- The visible step under the front doors of a hotel robot, where guests reach in and drinks may drip.
- Datum: floor midway between the drive wheels; x right, y rearward, z up.
- Outline: follows the body, 440 x 490 mm with 80 mm corners, ahead of y −164.
- Below it: a moulded sill with its edge at z 270 and, at x ±55 and ±108, ribs up to z 273.
- Above it: an aluminium floor plate, underside at z 276, reaching forward to y −180. It has M4 threads at (±40, −170) and (±112, −170).
- A sensor carrier presses on it from below at z 273.
- The door frame's face stands at y −204, from z 276.3. The doors stop at z 277, and the lower one's inner rim reaches back to y −215.
- Load: a 10 kg bag set down on the edge, 100 N.
- Yearly need: 2,000.

The neighbours leave 3 mm between the ribs at z 273 and the floor plate at z 276, so the top is a 3 mm sheet of ABS. It is moulded, because it shows and must match the skins round it. A set-down bag presses through it onto the ribs.

At the front and round the corners a rim turns down to z 270.5. It leaves a 0.5 mm seam to the sill, and it hides the layers behind. The rim has 1 degree of draft, and its upper edge a radius of 2.5 mm, because hands rest there.

A tongue runs back to y −156, under the floor plate. Four 4.5 mm holes let the screws clamp the whole stack, so the ledge needs no bosses of its own.

A low bar, 280 mm long and 3 mm high, stands 0.3 mm ahead of the door frame's foot. It covers the gap under the frame, and the door's rim passes about 9 mm in front of it.

CAD program (build123d, mm):

```python
"""Ledge."""

from build123d import *

WIDTH, DEPTH, CORNER = 440, 490, 80
HALF_W, HALF_D = WIDTH / 2, DEPTH / 2
TANGENT = HALF_D - CORNER  # where the corners run into the sides
WALL = 3
SEAM = 0.5
EDGE_R = 2.5
DRAFT = 1
SILL_TOP = 270
LEDGE_Z = 276
LOOK_T = 1.5
FASCIA_Y = -204
UPSTAND_L, UPSTAND_T, UPSTAND_H, FRAME_PLAY = 280, 2, 3, 0.3  # on the ledge, before the front frame's foot
JAMB_Y = -TANGENT + 1
DOWN = (0, 0, -1)
SIDES = (1, -1)
HANGING = (Align.CENTER, Align.CENTER, Align.MAX)
CLEAR = {3: 3.4, 4: 4.5, 5: 5.5, 6: 6.6, 2.9: 3.4, 4.2: 4.5, 4.8: 5.5}  # clearance holes


def level(z):
    return Plane.XY.offset(z)


def across(y):
    """Sketch plane with x to the right and z up; it faces the front."""
    return Plane.XZ.offset(-y)


def facing(way, points):
    return [Plane(origin=p, z_dir=way).location for p in points]


def paired(points):
    """Each point and its mirror image on the left side."""
    return [(s * p[0], *p[1:]) for s in SIDES for p in points]


def holes(places, d, depth, start=0):
    """Holes that begin start under each place and run depth further against its z."""
    with Locations(*[at * Pos(0, 0, -start) for at in places]):
        Cylinder(d / 2, depth, align=HANGING, mode=Mode.SUBTRACT)


def outline(inset, z):
    with BuildSketch(level(z)) as plan:
        RectangleRounded(WIDTH - 2 * inset, DEPTH - 2 * inset, CORNER - inset)
    return plan.sketch


def block(x, y, z, mode=Mode.ADD):
    """A box between two values on each axis."""
    with Locations((sum(x) / 2, sum(y) / 2, sum(z) / 2)):
        Box(abs(x[1] - x[0]), abs(y[1] - y[0]), abs(z[1] - z[0]), mode=mode)


LOOK_Z = LEDGE_Z - WALL - LOOK_T
LEDGE_SCREWS = facing(DOWN, paired([(x, -170, LOOK_Z - WALL) for x in (40, 112)]))
LEDGE_REAR = -156
SILL_END = JAMB_Y - SEAM

with BuildPart() as ledge:
    extrude(outline(0, SILL_TOP + SEAM), amount=LEDGE_Z - SILL_TOP - SEAM, taper=DRAFT)
    fillet(ledge.edges().group_by(Axis.Z)[-1], EDGE_R)
    extrude(outline(WALL, SILL_TOP), amount=LEDGE_Z - SILL_TOP - WALL, mode=Mode.SUBTRACT)
    split(bisect_by=across(SILL_END), keep=Keep.TOP)
    block((WALL + 1 - HALF_W, HALF_W - WALL - 1), (SILL_END, LEDGE_REAR), (LEDGE_Z - WALL, LEDGE_Z))
    with BuildSketch(level(LEDGE_Z)):
        with Locations((0, FASCIA_Y - FRAME_PLAY - UPSTAND_T / 2)):
            SlotOverall(UPSTAND_L, UPSTAND_T)
    extrude(amount=UPSTAND_H, taper=DRAFT)
    holes(LEDGE_SCREWS, CLEAR[4], WALL, WALL + LOOK_T)

result = ledge.part
```
